The four AA cells in this handheld tester get changed on the shop floor, with oily hands and no tools. We need the door over their bay. It should open with a fingernail at about 5 N, click shut and not rattle.

Heights count from the recess's lower edge, depths from the back face of the case. The recess is 66 wide, 68.9 high and 1.6 mm deep, with 2.2 mm corners. In its floor, two openings 8.6 wide sit 18 mm either side of centre, from height 0 to 3.8. The wall below them is 3.1 thick, and there is room behind to a depth of 5. A third opening, central and 12.6 wide, runs from 67 to 71.8. The wall above it is 2 thick, with a nail notch of 3.5 radius, 1.1 deep, centred at 72.1. Behind this one you have 12 mm of depth.

Plan on 2,000 a year.

Opening by fingernail and no rattle both call for a spring. Moulded in ABS, the door, its hinge tabs and that spring are one piece.

The plate is 65.6 x 68.5 mm, 0.2 clear all round, and its 1.6 thickness brings it flush. Two tabs, 8 wide, hook 1.2 mm under the lower wall, and the door swings out about them.

The latch is a U, 12 wide and 1.2 thick, reaching 11.1 mm deep so that it bends softly. It is moulded 0.3 mm wider than it sits, so it always pushes the tabs against their wall and takes up the play. Two barbs catch 0.8 mm under the upper wall; their ramps let the door click shut. A small lip between them takes the nail. At an estimated 5 N the bend sees about 18 MPa (5 x 10 N·mm over 2.8 mm³), which ABS carries.

Tabs and barbs stand outside the plate's outline, so the mould opens straight, without slides.

CAD program (CadQuery, mm):

```python
"""Battery door, placed as in the case: y runs up, with the recess's lower edge at 39.5;
z runs outward, with the back face of the case at 15."""

import math

import cadquery as cq

CASE_H = 128
HALF_D = 15
WALL = 2
DRAFT = 1
PLAY = 0.1
BACK_IN = HALF_D - WALL
BAY_WALL = 1.5
DOOR_W, DOOR_FOOT, DOOR_TOP, DOOR_T, DOOR_GAP = 65.6, 39.7, 108.2, 1.6, 0.2
DOOR_Z = HALF_D - DOOR_T
TRAY_Z = DOOR_Z - BAY_WALL
TAB_X, TAB_W, TAB_L, TAB_T = 18, 8, 1.4, 1.1
LATCH_W = 12
LATCH_T = 1.2
LATCH_GAP = 2.2
LATCH_FOOT = 3.9
BARB = 0.8
BARB_W = 2.5
NAIL_LIP = (5, 0.6, 0.5)
LATCH_TOP = DOOR_TOP + LATCH_GAP + LATCH_T


def door_outline(grow=0):
    return (
        cq.Sketch()
        .rect(DOOR_W + 2 * grow, DOOR_TOP - DOOR_FOOT + 2 * grow)
        .vertices()
        .fillet(2 + grow)
    )


def latch_sides():
    top = LATCH_W / 2
    foot = top - HALF_D * math.tan(math.radians(DRAFT))
    return (
        cq.Workplane("XZ")
        .polyline([(-foot, 0), (foot, 0), (top, HALF_D), (-top, HALF_D)])
        .close()
        .extrude(CASE_H, both=True)
    )


root, mid, lean = DOOR_TOP - LATCH_T, DOOR_TOP + LATCH_GAP / 2, 0.2
outer, catch = LATCH_GAP / 2 + LATCH_T - lean, BACK_IN - PLAY
bend = LATCH_FOOT + outer

# U-spring latch
latch = (
    cq.Workplane("YZ")
    .moveTo(mid - outer, bend)
    .lineTo(root, DOOR_Z)
    .lineTo(root, HALF_D)
    .lineTo(DOOR_TOP, HALF_D)
    .lineTo(mid - outer + LATCH_T, bend)
    .threePointArc((mid, LATCH_FOOT + LATCH_T), (mid + outer - LATCH_T, bend))
    .lineTo(LATCH_TOP - LATCH_T, HALF_D)
    .lineTo(LATCH_TOP, HALF_D)
    .lineTo(LATCH_TOP, catch)
    .lineTo(mid + outer, bend)
    .threePointArc((mid, LATCH_FOOT), (mid - outer, bend))
    .close()
    .extrude(LATCH_W / 2, both=True)
)

for x in (-LATCH_W / 2, LATCH_W / 2 - BARB_W):  # a barb at each side
    barb = (
        cq.Workplane("YZ", origin=(x, LATCH_TOP, catch))
        .polyline([(-lean, 0), (-lean, -3), (BARB, -0.4), (BARB, 0)])
        .close()
        .extrude(BARB_W)
    )
    latch = latch.union(barb)

# a lip for the nail between them
lip = cq.Workplane("XY", origin=(0, LATCH_TOP, HALF_D - NAIL_LIP[2])).box(
    *NAIL_LIP, centered=(True, False, False)
)
latch = latch.union(lip).intersect(latch_sides())

door = (
    cq.Workplane("XY", origin=(0, (DOOR_FOOT + DOOR_TOP) / 2, DOOR_Z))
    .placeSketch(door_outline())
    .extrude(DOOR_T)
    .union(latch)
)

for x in (-TAB_X, TAB_X):  # tabs, whose shanks take the latch's push
    tab = (
        cq.Workplane("YZ", origin=(x, DOOR_FOOT, TRAY_Z - DOOR_GAP))
        .polyline([
            (-DOOR_GAP, 0), (-TAB_L, 0), (-TAB_L, -TAB_T),
            (TAB_T, -TAB_T), (TAB_T, WALL), (-DOOR_GAP, WALL),
        ])
        .close()
        .extrude(TAB_W / 2, both=True)
    )
    door = door.union(tab)

result = door
```
